A 98 g lithium battery pack stands in a cradle in a robot vacuum, and needs holding down.

Take the pack's top as the datum. The pack is 68 mm long and 19 mm wide. A post stands beyond each end, 82 mm between centres, 4.8 mm across, with its top 1.4 mm above the datum and a 1.75 mm hole 12 mm deep. A foam strip 60 mm long fills the gap over the pack. A circuit board with solder tails lies 6.5 mm above the datum.

If the boxed robot is dropped upside down, expect about 20 g, which is 19 N from the pack. The holder must not short the board if it touches it. Service staff must be able to take it off and refit it. 60,000 a year.

The board is close above, so the holder should be flat and must not conduct. A plain ABS bar does that, moulded with no undercuts.

It is 94 mm long, 12 mm wide and 2 mm thick, with round ends and a 2.5 mm hole over each post for a 2.2 mm thread-forming screw. Its top is 3.4 mm above the pack, which leaves 3.1 mm to the board and room for the screw heads.

With 19 N spread over the 60 mm strip, the middle sees 9.5 × (41 − 15) = 247 N mm. On 12 × 2² / 6 = 8 mm³ that is 31 MPa, below ABS's yield of about 40.

Stiffness is the weak point. On ends that merely rest it would bend about 10 mm, so in such a drop it comes up against the board. It insulates there, but the drop test must show that the board survives.

The model, in CadQuery:

```python
"""Battery strap. Its underside lies on z = 0, which is 1.4 mm above the pack's top."""

import cadquery as cq

THIN = 2
CLEAR_S = 2.5
STRAP_X = 41

strap = (
    cq.Workplane("XY")
    .slot2D(2 * STRAP_X + 12, 12)
    .extrude(THIN)
    .faces(">Z")
    .workplane(origin=(0, 0, THIN))
    .pushPoints([(STRAP_X, 0), (-STRAP_X, 0)])
    .hole(CLEAR_S)
)

result = strap
```
